This gear sits on the back end of a hollow shaft in a robot's forearm and turns it at up to 2,300 rpm. Call the shaft's back end zero and count forward.

The journal is Ø60 with a low 8 × 5 key from 14 to 42 mm. At 47 mm begins the inner ring, Ø71 outside, of a sealed 60 × 95 ball bearing, which the gear must hold against the shaft's shoulder. The forearm's end face is at 38 mm; within it a retaining ring leaves Ø90 free. The driving pinion, module 2 with 39 teeth, lies 90 mm off and spans −1 to 17 mm.

The shaft is open inside for others, so nothing may close its end. At assembly the gear passes through a Ø130 hole. Peak torque is 32 N m, both ways, in grease. 200 a year.

The pinion and the centre distance give 51 teeth and a Ø106 outside, which passes the Ø130 hole.

The teeth are 16 mm wide and lie at the very end of the shaft. From there a Ø74 hub runs forward to 41 mm, and a Ø70 nose goes on to 47 mm, through the retaining ring with 10 mm to spare, and bears on the bearing's inner ring. One piece thus drives the shaft and locates the bearing. The nose is there because the inner ring is only Ø71 outside: a plain hub, Ø73 at its chamfered end, would turn over the edge of the bearing's standing seal with some 0.3 mm between them.

An end screw is impossible on an open shaft. An M6 set screw in the hub, at 30 mm and a quarter turn from the keyway, holds the gear instead. It sits outside the forearm's face, where a key reaches it.

The low key has 20 mm of straight flank and stands 2 mm into the hub: 32 / 0.030 = 1,070 N on 40 mm², or 27 MPa. The gear is turned, hobbed and broached from 16MnCr5, case-hardened, and ground in the bore. A 1 mm chamfer on the teeth lets the pinion slide in.

The part in CadQuery (millimetres):

```python
"""Wheel 4, the gear on the hollow shaft. The shaft's back end lies at z = 128, and +z points forward."""

from math import acos, cos, radians, sin, tan
import cadquery as cq

LEAD = 1  # a chamfer on the ends of teeth that slide into mesh
SPIGOT_FROM = 166
MODULE, BACKLASH, FACE = 2, 0.06, 16  # each gear's share of the backlash; the flanks are hobbed and not ground after hardening
WHEEL_TEETH = 51
GEAR_AT = 128
WHEEL_SPAN = (128, 175)  # ends on the inner ring of its shaft's back bearing
BORE = 60
KEY = (8, 5, 3)  # DIN 6885, on the two tubes its low form: wide, high, sunk
SET_SCREW = 6  # ISO 4026, as long as it is thick
WHEEL_HUB, WHEEL_NOSE_D, WHEEL_NOSE = 74, 70, 6  # the nose reaches through a circlip to a bearing's inner ring
EDGE = 0.5


def tooth_angle(module, teeth, radius, play=BACKLASH):
    """Half a 20 degree involute tooth's angle at that radius."""
    pitch, pressure = module * teeth / 2, radians(20)
    there = acos(min(1, pitch * cos(pressure) / radius))
    return radians(90 / teeth) - play / 2 / pitch + tan(pressure) - pressure - tan(there) + there


def flank(module, teeth, play=BACKLASH):
    pitch = module * teeth / 2
    return [(r, tooth_angle(module, teeth, r, play)) for r in (pitch - 1.25 * module, pitch, pitch + module)]


def toothed(plane, teeth, side):
    """A gear's outline from three points (radius, half angle) of a flank; a tooth lies on +x."""
    step = radians(360 / teeth)
    spot = lambda radius, angle: (radius * cos(angle), radius * sin(angle))
    (root, wide), (middle, half), (tip, land) = side
    sketch = plane.moveTo(*spot(root, -wide))
    for k in range(teeth):
        at = k * step
        sketch = (
            sketch.threePointArc(spot(middle, at - half), spot(tip, at - land))
            .threePointArc(spot(tip, at), spot(tip, at + land))
            .threePointArc(spot(middle, at + half), spot(root, at + wide))
            .threePointArc(spot(root, at + step / 2), spot(root, at + step - wide))
        )
    return sketch.close()


first, last = WHEEL_SPAN
low, high = GEAR_AT, GEAR_AT + FACE
tip, bore, hub, nose = MODULE * (WHEEL_TEETH + 2) / 2, BORE / 2, WHEEL_HUB / 2, WHEEL_NOSE_D / 2

profile = [
    (bore + EDGE, first),
    (tip - LEAD, low),
    (tip, low + LEAD),
    (tip, high - LEAD),
    (tip - LEAD, high),
    (hub, high),
    (hub, last - WHEEL_NOSE),
    (nose, last - WHEEL_NOSE),
    (nose, last),
    (bore + EDGE, last),
    (bore, last - EDGE),
    (bore, first + EDGE),
]
wheel = cq.Workplane("XZ").polyline(profile).close().revolve(360, (0, 0, 0), (0, 1, 0))

gaps = (
    toothed(cq.Workplane("XY", origin=(0, 0, low)), WHEEL_TEETH, flank(MODULE, WHEEL_TEETH))
    .moveTo(0, 0)
    .circle(MODULE * (WHEEL_TEETH + 4) / 2)
    .extrude(FACE)
)
wheel = wheel.cut(gaps)

keyway_top = bore + KEY[1] - KEY[2] + 0.3
keyway = (
    cq.Workplane("XY", origin=(0, 0, first))
    .center(keyway_top / 2, 0)
    .rect(keyway_top, KEY[0])
    .extrude(last - first)
)
wheel = wheel.cut(keyway)

# Through the hub, a quarter turn from its keyway
set_screw_hole = cq.Workplane("XZ", origin=(0, 0, SPIGOT_FROM - 8)).circle(SET_SCREW / 2).extrude(-(hub + 1))
wheel = wheel.cut(set_screw_hole)

result = wheel
```
